Below the skirt's shelf, each side of the truck needs a vertical band that covers the scanner's body and closes the skirt. It must leave the scanner's view free.

Take x from the centre line, y from the truck's front and z from the floor. The shelf's underside is at z 215 and its edge at x 400. The scanner looks out at z 130 and needs everything below 140 open. At the front a removable cover, 2 mm thick, laps over the band's outer face at x 392 from y 72 to 104; its two 4.5 mm holes are at y 90, z 162 and 196. At the rear the skirt ends at y 335, beside a fixed frame cheek with its face at x 367.

A passing pallet may hit it with 500 N. 400 a year.

I make the band from 4 mm S235, which is thick enough to tap M4 for the cover. Its upper edge is welded under the shelf and its lower edge is at z 143, so it is 72 mm high and stays out of the scanner's view.

It starts at y 76, behind the cover's corner, and runs straight back to y 313. There one bend turns it in by 45°, to about 4 mm from the cheek. That all but closes the end, and a pallet sliding along has no edge to catch. The inside radius of 12 is larger than the sheet needs.

Hit at its lower edge, the band bends about its weld: 500 N x 72 mm over 150 mm of length gives 90 MPa.

The two threads lie 17 mm above and below mid-height. Turned over, the same piece therefore fits the other side of the truck.

The part in FreeCAD (millimetres):

```python
"""Side band. Symmetric about its middle height, so that one piece serves both sides.
x and y are the truck's; z = 0 is the band's middle height, 179 above the floor."""

import math
import FreeCAD as App
import Part
from FreeCAD import Vector


def sin(degrees):
    return math.sin(math.radians(degrees))


def cos(degrees):
    return math.cos(math.radians(degrees))


def polar(radius, degrees, centre):
    return centre + Vector(radius * cos(degrees), radius * sin(degrees), 0)


SHEET = 4
SKIRT_Y = 12
BAND_BOTTOM = 143
SHELF_Z = 215
BAND_MIDDLE = (BAND_BOTTOM + SHELF_Z) / 2
SKIRT_CORNER = [(332, SKIRT_Y), (392, 72)]
COVER_SCREW_IN = 18
COVER_SCREW_Y = SKIRT_CORNER[1][1] + COVER_SCREW_IN
COVER_SCREW_ZS = (BAND_MIDDLE - 17, BAND_MIDDLE + 17)
SIDE_PLATE_BACK = 335

x, y = SKIRT_CORNER[1]
high = SHELF_Z - BAND_BOTTOM
bend = 45
radius = 12
outer = radius + SHEET

# The section of a bent sheet: one face follows the path, and the metal lies to its left.
start = Vector(x, y + 4, -high / 2)
corner = Vector(x, SIDE_PLATE_BACK - 22, -high / 2)
end = Vector(x - 18, SIDE_PLATE_BACK - 4, -high / 2)
centre = corner - Vector(outer, outer * math.tan(math.radians(bend / 2)), 0)

outer_arc = [polar(outer, a, centre) for a in (0, bend / 2, bend)]
inner_arc = [polar(radius, a, centre) for a in (bend, bend / 2, 0)]
inner_end = polar(SHEET, bend + 180, end)
inner_start = start - Vector(SHEET, 0, 0)

section = Part.Wire([
    Part.LineSegment(start, outer_arc[0]).toShape(),
    Part.Arc(*outer_arc).toShape(),
    Part.LineSegment(outer_arc[2], end).toShape(),
    Part.LineSegment(end, inner_end).toShape(),
    Part.LineSegment(inner_end, inner_arc[0]).toShape(),
    Part.Arc(*inner_arc).toShape(),
    Part.LineSegment(inner_arc[2], inner_start).toShape(),
    Part.LineSegment(inner_start, start).toShape(),
])
band = Part.Face(section).extrude(Vector(0, 0, high))

holes = [
    Part.makeCylinder(4 / 2, SHEET, Vector(x - SHEET, COVER_SCREW_Y, z - BAND_MIDDLE), Vector(1, 0, 0))
    for z in COVER_SCREW_ZS
]
band = band.cut(holes)

result = band
Part.show(result)
```
